Sixty times a year a robot forearm needs a cover for its lower half, up to the mid-plane, where an upper half laps 5 mm over it. Take x from the elbow axis toward the wrist at 375 mm, and y from the beam's centre, away from the upper arm: two M4 pads lie at x = 78 and 302, y = 0, 36 mm deep, and the 7 mm hexagons of four air unions end 41 mm deep, and their barbs 51 mm, at x = 213, 233, 277 and 326. Motors and drives fill the tail to x = -184, y = ±47.5 and 59 mm deep, and the wrist's shaft ends at y = 43, with belts of 33 mm radius round it. Toward the upper arm, whose cover begins at y = -69, a 27 mm elbow shaft and the hand's 55 mm barrel come out at y = -37; people wipe it and bump it, no more.

Along the beam the shell can be slim: 38 mm deep, so that its 2 mm wall rests on the two pads. The tail widens into a box 72 mm deep and 114 mm wide, with room round the motors for their leads. At the wrist the outer side bulges to y = 58, because the shaft's end would otherwise meet the wall.

ABS is vacuum-formed over one former, the cheapest tool for 60 a year, then trimmed on a router and drilled in a jig. All sides lean 3° to release, and the steps at the neck and the bulge's outer edges are blended so that the sheet can follow. The bulge's foot, where it meets the side, is still drawn as a sharp inside corner, which the sheet would bridge: the former needs a radius of 4 mm there before it is cut.

On the side toward the upper arm two openings run out to the seam, 38 mm wide at the elbow and 62 mm at the wrist. The shell goes on from below without taking the joints apart.

The unions' hexagons pass through 9 mm holes and stand 3 mm proud, so that tubes can be pushed on the barbs with the cover fitted.

The part in CadQuery (millimetres):

```python
"""Forearm bottom shell. The beam's centre lies at y = 79 here, and the finished shell hangs below the seam at z = 0."""

import math
import cadquery as cq

LINK = 375
CLEARANCE = {3: 3.4, 4: 4.5, 5: 5.5, 6: 6.6, 8: 8.5, 10: 11}
BEAM_Y = 94
BEAM_T = 30
FORE_SCREW_X, AIR_X = (78, 302), (213, 233, 277, 326)
BEAM_MID = BEAM_Y - BEAM_T / 2
BARB_HEX = 7
WALL, DRAFT, SEAM_LOW, EDGE_R = 2, 3, -5, 8
SEAT_D, SEAT_DEPTH = 10, 0.3  # a formed wall varies, so its screws sit in spot faces
TAIL_ROOT_R = 6
CREASE_R = 16
ELBOW_HOLE = 38
WRIST_HOLE = 62
FORE_Y, FORE_H, FORE_EDGE_R = (42, 118), 38, 7
TAIL_BOX, NECK_X = (-192, -106, 22, 136, 72), (-45, 0)
BULGE_Y, BULGE_X, BULGE_H, BULGE_R, BULGE_BLEND = 137, (316, 348), 17, 19, 10


def tan(angle):
    return math.tan(math.radians(angle))


def drafted(plan, grow, height, creases=()):
    """A prism over the corners of plan that leans in from the seam; it is rounded between the x of creases."""
    outline = cq.Wire.makePolygon([cq.Vector(x, y, 0) for x, y in plan], close=True)
    foot = cq.Sketch().face(outline.offset2D(grow - SEAM_LOW * tan(DRAFT), "intersection")[0])
    if creases:
        corners = cq.selectors.BoxSelector((min(creases) - 10, 0, -1), (max(creases) + 10, LINK, 1))
        foot = foot.vertices(corners).fillet(CREASE_R).reset()
    return (
        cq.Workplane("XY", origin=(0, 0, SEAM_LOW))
        .placeSketch(foot)
        .extrude(height + grow - SEAM_LOW, taper=DRAFT)
    )


def oblong(x0, x1, y0, y1):
    return [(x0, y0), (x1, y0), (x1, y1), (x0, y1)]


def link_body(x, z, radius, grow):
    """A link's side, extruded: from the ridge's start at x, z, round its far axis and down to the seam."""
    r, z = radius + grow, z + grow
    meets = math.degrees(math.atan2(z, x - LINK) - math.acos(r / math.hypot(x - LINK, z)))

    def nose(angle):
        return (LINK + r * math.cos(math.radians(angle)), r * math.sin(math.radians(angle)))

    foot = (LINK + r / math.cos(math.radians(DRAFT)) - SEAM_LOW * tan(DRAFT), SEAM_LOW)
    return (
        cq.Workplane("XZ")
        .moveTo(*nose(DRAFT))
        .threePointArc(nose((DRAFT + meets) / 2), nose(meets))
        .lineTo(x, z)
        .lineTo(x, SEAM_LOW)
        .lineTo(*foot)
        .close()
        .extrude(-LINK)
    )


def flanks(part):
    """The edges round a link's sides, where they meet its back."""
    sides = part.faces().filter(lambda face: abs(face.normalAt().y) > 0.5).vals()
    edges = [edge for face in sides for edge in face.Edges()]
    border = [edge for edge in edges if sum(edge.isSame(other) for other in edges) == 1]
    return [edge for edge in border if edge.Center().z > SEAM_LOW + 0.1]


def forearm_skin(grow):
    (tail, front, inner, outer, depth), end = TAIL_BOX, LINK + 2 * FORE_H

    bulge = link_body(BULGE_X[0], BULGE_H, FORE_H, grow).intersect(
        drafted(oblong(0, end, BEAM_Y, BULGE_Y), grow, 2 * FORE_H)
    )
    bulge = (
        bulge.faces(">Y")
        .edges()
        .filter(lambda edge: edge.Center().z > SEAM_LOW + 0.1 and edge.Center().x > BULGE_X[0] + 1)
        .fillet(BULGE_R + grow)
    )
    rise = (BULGE_Y - FORE_Y[1]) / (BULGE_X[1] - BULGE_X[0] - 4)
    ramp = [
        (BULGE_X[1] - (BULGE_Y - BEAM_MID) / rise, BEAM_MID),
        (end, BEAM_MID),
        (end, BULGE_Y + 20),
        (BULGE_X[1] + 20 / rise, BULGE_Y + 20),
    ]
    bulge = bulge.intersect(drafted(ramp, grow, 2 * FORE_H))
    bulge = (
        bulge.faces("%PLANE")
        .filter(lambda face: face.normalAt().y > 0.5)
        .sort(lambda face: face.Center().x)
        .first()
        .edges()
        .filter(lambda edge: edge.Center().z > SEAM_LOW + 0.1 and edge.Center().x > BULGE_X[0] + 0.5)
        .fillet(BULGE_BLEND + grow)
    )

    plan = [
        (-LINK, inner),
        (NECK_X[0], inner),
        (NECK_X[1], FORE_Y[0]),
        (end, FORE_Y[0]),
        (end, FORE_Y[1]),
        (NECK_X[1], FORE_Y[1]),
        (NECK_X[0], outer),
        (-LINK, outer),
    ]
    skin = (
        link_body(front - 20, FORE_H, FORE_H, grow)
        .union(drafted(oblong(tail, front, -LINK / 2, LINK / 2), grow, depth))
        .intersect(drafted(plan, grow, 2 * depth, NECK_X))
    )
    skin = skin.edges("|Y").edges(">Z").fillet(EDGE_R + grow)
    skin = (
        skin.edges("|Y")
        .edges(cq.selectors.NearestToPointSelector((front, BEAM_MID, FORE_H)))
        .fillet(TAIL_ROOT_R - grow)
    )
    skin = skin.newObject(flanks(skin)).fillet(FORE_EDGE_R + grow)
    return skin.union(bulge)


def half_shell():
    below_seam = cq.Workplane("XY").rect(4 * LINK, 4 * LINK).extrude(4 * SEAM_LOW)
    return forearm_skin(0).cut(forearm_skin(-WALL)).cut(below_seam)


def forearm_shell():
    joints = (
        cq.Workplane("XZ")
        .circle(ELBOW_HOLE / 2)
        .moveTo(LINK, 0)
        .circle(WRIST_HOLE / 2)
        .extrude(-BEAM_MID)
    )
    return (
        half_shell()
        .cut(joints)
        .copyWorkplane(cq.Workplane("XY", origin=(0, BEAM_MID, FORE_H)))
        .pushPoints([(x, 0) for x in FORE_SCREW_X])
        .cboreHole(CLEARANCE[4], SEAT_D, SEAT_DEPTH, 2 * WALL)
        .pushPoints([(x, 0) for x in AIR_X])
        .hole(BARB_HEX + 2, 2 * WALL)
    )


result = forearm_shell().mirror("XY")
```
